This is the end wall of a machine's electrical housing, with the opening through which fitters reach the drives and the spindle motor; 20 a year.

Measure up from the deck and sideways from the housing's middle. The housing's sheet skins, 2 mm thick, are welded to the wall's inner face. They stand upright at ±520 up to 1,045, then lean in to ±410 at the roof, at 1,645.

A flat door of 780 x 1,470 mm, about 18 kg, closes the opening from outside; its lower edge is at 120. It is held by ten M5 screws at ±375, at heights 145, 500, 855, 1,210 and 1,565. While those are out it hangs on two M6 shoulder screws at ±250, height 1,575, which have nuts behind.

Drives up to 260 mm high and a 180 mm square motor must pass. Outside there is metal powder, so the door needs a flat, unbroken seat.

The wall closes the housing's end, stiffens thin skins and carries the door, so it is much thicker than they are: 5 mm S235 plate. That thickness also takes M5 threads directly, about six turns each, and saves ten weld nuts.

Its outline follows the skins, so it covers their ends and serves as the jig when they are welded. The opening is 720 x 1,410 mm with 15 mm corners. The door overlaps it by 30 mm all round, and the screws sit in the middle of that band, 15 mm from either edge. Motor and drives pass easily.

The narrowest part of the frame is at the opening's upper corners, where about 68 mm remains beside it, measured level. The two shoulder screws pass through 6.6 mm holes, 15 mm above the opening.

Outline and opening are cut by laser. Then the holes are drilled, and the ten for the door's screws are tapped.

The part in OpenSCAD (millimetres):

```openscad
// Left wall.

$fn = 96;

CLEAR_6 = 6.6;

function both(v, middle = 0) = [middle - v, middle + v];
function row(count, pitch, middle = 0) =
    [for (k = [0 : count - 1]) middle + (k - (count - 1) / 2) * pitch];
function grid(ys, zs) = [for (y = ys, z = zs) [y, z]];

BASE_Z = [45, 300];
HOUSE_HALF = 520;
HOUSE_KNEE = 1345;
HOUSE_ROOF = 410;
HOUSE_TOP = 1945;
HOUSE_WALL_T = 5;
DOOR_HALF = 390;
DOOR_Z = [420, 1890];
DOOR_SCREWS = grid(both(DOOR_HALF - 15), row(5, 355, (DOOR_Z[0] + DOOR_Z[1]) / 2));
DOOR_PINS = grid(both(250), [DOOR_Z[1] - 15]);

KNEE = HOUSE_KNEE - BASE_Z[1];
ROOF = HOUSE_TOP - BASE_Z[1];
HOUSE_OUTLINE = [
    [-HOUSE_HALF, 0], [HOUSE_HALF, 0], [HOUSE_HALF, KNEE],
    [HOUSE_ROOF, ROOF], [-HOUSE_ROOF, ROOF], [-HOUSE_HALF, KNEE]
];

module holes(points, d) {
    for (p = points)
        translate(p)
            circle(d = d);
}

module door_opening() {
    offset(r = 15)
        offset(delta = -15)
            translate([-(DOOR_HALF - 30), DOOR_Z[0] + 30])
                square([2 * (DOOR_HALF - 30), DOOR_Z[1] - DOOR_Z[0] - 60]);
}

module wall() {
    rotate([90, 0, 90])
        linear_extrude(height = HOUSE_WALL_T)
            difference() {
                polygon(HOUSE_OUTLINE);
                translate([0, -BASE_Z[1]]) {
                    door_opening();
                    holes(DOOR_SCREWS, 5);
                    holes(DOOR_PINS, CLEAR_6);
                }
            }
}

wall();
```
